The job: back a pack of magnets that holds a crawler to a hull, and hang it between two side plates. The pack pulls down with 12 kN. 60 a year.

Zero is the middle of the magnets' top face; x is forward and aft. The pack is 160 mm long and 200 wide, in five rows that are magnetised down, across, up, across and down, and is bonded on. A sheet tub under it is 163 mm long inside; its front and rear walls rise past z 5, where they have holes for M4 at y ±22 and ±66.

The side plates' inner faces are at y ±94, and their lower edges at z 3.5, so that the magnets reach under them. Each has five 6.6 mm holes at z 10, from x -52 at a pitch of 24 mm, and five more at z 12, from x -64, which hang the whole pack 2 mm higher. Gearboxes lie 22.5 mm above the magnets in the lower setting. Salt water gets in, and every kilogram counts.

The rows that are magnetised across close most of the flux behind the poles. The yoke carries what is left, so it is soft magnetic S235, zinc plated against the salt. In the upper setting only 20.5 mm is left under the gearboxes; I use 20.

Full thickness is needed only where the side screws go in and across the middle. Two pockets leave a 10 mm web, a 17 mm rib along each side and one across the centre. That removes 225 cm³, or 1.8 kg. Over the 188 mm span, 12 kN bends the yoke with 282 N m: about 130 MPa at the top of the middle rib, with a sag of 0.16 mm. The web alone would sag 0.36.

Each side has ten M6 threads, all at z 10, so the pack moves up by changing screws. Ten screws work at a time, with 1.2 kN each. The outline is laser-cut from plate with two holding ears. Rolled plate may be 1 mm too thick, and only 0.5 is free under the gearboxes, so the ribs' tops are skimmed to 20 at most when the pockets are milled. Then the ears are cut off and the edges drilled in a jig.

The model, in build123d:

```python
"""Main yoke. A web with a rib across its middle, and one along each side for the screws of both settings.

Here z 0 is the hull, and the magnets' top face lies at z 56.5.
"""

from build123d import *

SIDES = (-1, 1)
UP = (0, 0, 1)
PITCH = {3: 0.5, 4: 0.7, 5: 0.8, 6: 1, 8: 1.25, 10: 1.5, 12: 1.75}
PLATE = 10
CASE_OUT = 94
MAGNET_W = 40
MAIN_BLOCKS = (4, 5, 45)
MAIN_PACK_X = 10
AIR_GAP = 10  # the pull flattens the tyres by 2.6, and a 6 mm weld still passes
TUB_T = 1.5
TUB_BEND = 1.5
MAIN_YOKE_T = 20
YOKE_WEB = 10
YOKE_RIB = 17
YOKE_SCREW_UP = 10
TUB_SCREW_UP = 5
MAIN_YOKE_SCREWS_X = (-42, -18, 6, 30, 54)
RAISED_SCREWS_X = (-54, -30, -6, 18, 42)
MAIN_TUB_SCREWS_Y = (-66, -22, 22, 66)


def yoke_z(blocks):
    """Where a pack's yoke lies on its magnets."""
    return AIR_GAP + TUB_T + blocks[2]


MAIN_SCREW_Z = yoke_z(MAIN_BLOCKS) + YOKE_SCREW_UP


def at(point, way=UP):
    return Plane(origin=point, z_dir=way).location


def block(x0, x1, y0, y1, z0, z1, mode=Mode.ADD):
    with Locations((min(x0, x1), min(y0, y1), min(z0, z1))):
        Box(abs(x1 - x0), abs(y1 - y0), abs(z1 - z0), align=Align.MIN, mode=mode)


def drill(places, way, d, depth):
    """Holes from these places on a face that looks this way."""
    with Locations(*[at(p, way) for p in places]):
        Cylinder(d / 2, depth, align=(Align.CENTER, Align.CENTER, Align.MAX), mode=Mode.SUBTRACT)


def tap(places, way, m, depth):
    """Blind threads, with the core hole three pitches deeper."""
    drill(places, way, m, depth)
    drill(places, way, round(m - PITCH[m] + 0.01, 1), depth + 3 * PITCH[m])


def pack_half(blocks):
    return [count * MAGNET_W / 2 for count in blocks[:2]]


def tub_half(blocks):
    """Inside its walls."""
    return [half + TUB_BEND for half in pack_half(blocks)]


def yoke(blocks, wide, thick, screws_x, screw_z, screws_y):
    long, low = tub_half(blocks)[0], yoke_z(blocks)
    with BuildPart() as plate:
        block(-long, long, -wide, wide, low, low + thick)
        for s in SIDES:
            tap([(s * long, y, low + TUB_SCREW_UP) for y in screws_y], (s, 0, 0), 4, 10)
            tap([(x, s * wide, screw_z) for x in screws_x], (0, s, 0), 6, 12)
    return plate.part


low, long = yoke_z(MAIN_BLOCKS), pack_half(MAIN_BLOCKS)[0] + PLATE
with BuildPart() as plate:
    add(yoke(MAIN_BLOCKS, CASE_OUT, MAIN_YOKE_T, [x - MAIN_PACK_X for x in MAIN_YOKE_SCREWS_X + RAISED_SCREWS_X], MAIN_SCREW_Z, MAIN_TUB_SCREWS_Y))
    with BuildSketch(Plane.XY.offset(low + YOKE_WEB)):
        with Locations(*[(s * (long + YOKE_RIB) / 2, 0) for s in SIDES]):
            RectangleRounded(long, 2 * (CASE_OUT - YOKE_RIB), 10.5)
    extrude(amount=MAIN_YOKE_T - YOKE_WEB, mode=Mode.SUBTRACT)

result = plate.part
```
